A robot's 6.4 kg battery sits in an open-topped steel box, 332 mm long and 176 mm wide outside, which needs a cover that also carries the power connector. Measured from the box's front end and its centre line, the box has M4 nuts in both sides at 43 and 283 mm, 9 mm below the top of its ends, on which the cover rests (the sides stop 2 mm lower, clear of the cover's bends); the connector takes two M3 screws at 211 mm, 9.5 mm either side; two power leads in 12 mm grommets come up at 293 mm, 10 mm either side; and a D-sub 9 data plug must pass at 281 mm, 36 mm to the right. The bay's walls are 190 mm apart, and a foam strip presses on the cover near its rear end to keep the battery down. At the front a fixed lip does this, reaching 21 mm over the cover with a gap of 1 mm. One is needed for each of 1,000 robots a year.

The cover only closes the box, carries the connector and passes the hold of the foam strip and the lip to the box's ends close by, so 1.5 mm steel sheet is enough. I laser cut and fold it, and zinc plate it.

It is a plain channel, 332 mm long like the box. The two sides fold down outside the box by 17 mm, which puts the M4 screws 8 mm from the free edge. Over the folds it is 179 mm wide, leaving 5.5 mm to each bay wall for the screw heads. The ends stay open, so there are two bends and no corners to close.

The side holes are 4.8 mm, which gives M4 screws some room for folding error. Two M3 clinch nuts hold the connector, since nobody can hold a nut beneath a closed lid.

The leads get 12 mm holes to suit their grommets. The data plug gets a 44 x 22 mm window with 3 mm corners, large enough for the whole plug, so the cable can be made up beforehand.

CAD program (build123d, mm):

```python
"""Battery lid, in the robot's coordinates: the box's front end is at X = 47, its centre line at Y = 0 with the right at +Y, and the cover's underside at Z = 202."""

from build123d import *

END_X = 424
SKIRT_DEPTH = 42
SKIRT_X = END_X - SKIRT_DEPTH
THIN, SHEET, PLATE = 1.5, 2, 3
CLINCH = {3: 4.2, 4: 5.4, 5: 6.4, 6: 8.7}  # holes for self-clinching nuts
BAY_Y = 97
BAY_X = SKIRT_X - PLATE
WALL_X = 38
BUFFER_GAP = 7
BATTERY_X = (WALL_X + SHEET + BUFFER_GAP, BAY_X)
BATTERY_W = 176
BATTERY_TOP = 202
LID_Z = BATTERY_TOP + THIN
LID_SCREWS = (90, 330)
LID_SCREW_Z = 193
PLUG_X = 258
GROMMET_X = 340
GROMMET_Y = (-10, 10)
DATA_X, DATA_Y, DATA_WINDOW = 328, 36, (44, 22)
X, Y, Z = Vector(1, 0, 0), Vector(0, 1, 0), Vector(0, 0, 1)
CUT = Mode.SUBTRACT


def block(xs, ys, zs, mode=Mode.ADD, r=0, about=Axis.Z):
    """A block between limits, with its edges along one axis rounded."""
    xs, ys, zs = sorted(xs), sorted(ys), sorted(zs)
    solid = Solid.make_box(xs[1] - xs[0], ys[1] - ys[0], zs[1] - zs[0], Plane((xs[0], ys[0], zs[0])))
    add(solid.fillet(r, solid.edges().filter_by(about)) if r else solid, mode=mode)


def pins(d, starts, way, length, mode=Mode.ADD):
    """Cylinders that run one way from their starts."""
    add([Solid.make_cylinder(d / 2, length, Plane(start, z_dir=way)) for start in starts], mode=mode)


def holes(d, starts, way, depth):
    pins(d, starts, way, depth, CUT)


def span(size, middle=0):
    return (middle - size / 2, middle + size / 2)


def grid(xs, ys, zs):
    listed = lambda v: v if isinstance(v, (tuple, list, range)) else (v,)
    return [(x, y, z) for x in listed(xs) for y in listed(ys) for z in listed(zs)]


def outline(corners, plane=Plane.XY):
    """A sketch through corners (u, v) or (u, v, radius)."""
    area = sum(a[0] * b[1] - b[0] * a[1] for a, b in zip(corners, [*corners[1:], corners[0]]))
    corners = corners if area > 0 else corners[::-1]
    with BuildSketch(plane) as sketch:
        Polygon(*[c[:2] for c in corners], align=None)
        for u, v, r in [c for c in corners if len(c) > 2 and c[2]]:
            fillet(sketch.vertices().sort_by_distance((u, v, 0))[0], r)
    return sketch.sketch


def prism(corners, along, limits, mode=Mode.ADD):
    """An outline extruded between limits; its corners are (y, z) along X, (x, z) along Y and (x, y) along Z."""
    low, high = sorted(limits)
    plane = Plane.YZ.offset(low) if along == X else Plane.XZ.offset(-low) if along == Y else Plane.XY.offset(low)
    extrude(outline(corners, plane), high - low, dir=along, mode=mode)


def folded(line, t, along, limits, r=None):
    """Folded sheet: one face follows the line, the metal lies to its left, and each bend has the inner radius r."""
    r, points = r or t, [Vector(p) for p in line]
    ways = [(b - a).normalized() for a, b in zip(points, points[1:])]
    near, far = [], []
    for p, before, after in zip(points, [ways[0], *ways], [*ways, ways[-1]]):
        turn, q = before.cross(after).Z, p + Z.cross(before + after) * (t / (1 + before.dot(after)))
        radii = (0, 0) if abs(turn) < 1e-6 else (r + t, r) if turn > 0 else (r, r + t)
        near.append((p.X, p.Y, radii[0]))
        far.append((q.X, q.Y, radii[1]))
    prism(near + far[::-1], along, limits)


y = BATTERY_W / 2
with BuildPart() as lid:
    folded([(-y, LID_SCREW_Z - 8), (-y, BATTERY_TOP), (y, BATTERY_TOP), (y, LID_SCREW_Z - 8)], THIN, X, BATTERY_X)
    holes(4.8, grid(LID_SCREWS, -BAY_Y, LID_SCREW_Z), Y, 2 * BAY_Y)
    holes(CLINCH[3], grid(PLUG_X, span(19), BATTERY_TOP), Z, THIN)
    holes(12, grid(GROMMET_X, GROMMET_Y, BATTERY_TOP), Z, THIN)
    block(span(DATA_WINDOW[0], DATA_X), span(DATA_WINDOW[1], DATA_Y), (BATTERY_TOP, LID_Z), CUT, 3)  # passes a D-sub 9 plug

result = lid.part
```
